The far end of a small worm shaft needs a bearing. The shaft's end is steel, 1.97 mm in diameter and 2.9 mm long, and turns at up to about 360 rpm in either direction. It is held in an aluminium lug 2.8 mm thick and 8 mm wide, which can be bored to suit.

The worm's thrust bearing lies flat on the lug's inner face. Its washer has a 3.2 mm bore, and its balls run on a circle of about 5.5 mm, so nothing may stand proud of that face and the lug must support the washer under the balls. The side load is about 80 N at peak, and about 130 N at a standstill in an overload. The mesh is packed with grease. There are six such drives in a hand, and 900 bearings are needed a year.

Steel turning slowly under grease at 80 N suits a plain bronze sleeve; a ball bearing for a 2 mm shaft would take more of the lug. I turn it in phosphor bronze and ream the bore in the same chucking, so that bore and outside are concentric.

The bore is 2 mm, which leaves 0.03 mm of play, or about 0.02 once the bush is pressed in. The length of 2.5 mm stays within the 2.8 mm lug, and the pressure is 80 / (2 x 2.5) = 16 MPa in motion and 26 MPa in an overload.

The outside is 4.03 mm, a press fit of 0.03 in a 4 mm hole. At that size the lug's aluminium still lies under the ball circle. Both ends have a 0.2 mm chamfer outside, so the bush starts straight and can go in either way round.

CAD program (build123d, mm):

```python
"""Worm bush. The far end of the worm's shaft runs in it."""

from build123d import *

WORM_BUSH_D = 4
WORM_BUSH_BORE = 2
WORM_BUSH_L = 2.5
PRESS_FIT = 0.03  # interference of the bush in the lug's 4 mm hole


def outline(*corners):
    """A polygon; a corner (u, v, r) is rounded with the radius r."""
    with BuildSketch() as sketch:
        with BuildLine():
            Polyline(*[c[:2] for c in corners], close=True)
        make_face()
        for c in corners:
            if len(c) == 3:
                fillet(sketch.vertices().sort_by_distance((c[0], c[1], 0))[0], c[2])
    return sketch.sketch


def turned(*corners):
    """A body of revolution about z from its (radius, z) corners."""
    with BuildPart() as part:
        revolve(Plane.XZ * outline(*corners), Axis.Z)
    return part.part


def tube(d, bore, z0, z1, edge=0.15):
    """A sleeve with lead-in chamfers on its outside."""
    return turned((bore / 2, z0), (d / 2 - edge, z0), (d / 2, z0 + edge), (d / 2, z1 - edge), (d / 2 - edge, z1), (bore / 2, z1))


with BuildPart() as bush:
    add(tube(WORM_BUSH_D + PRESS_FIT, WORM_BUSH_BORE, 0, WORM_BUSH_L, 0.2))

result = bush.part
```
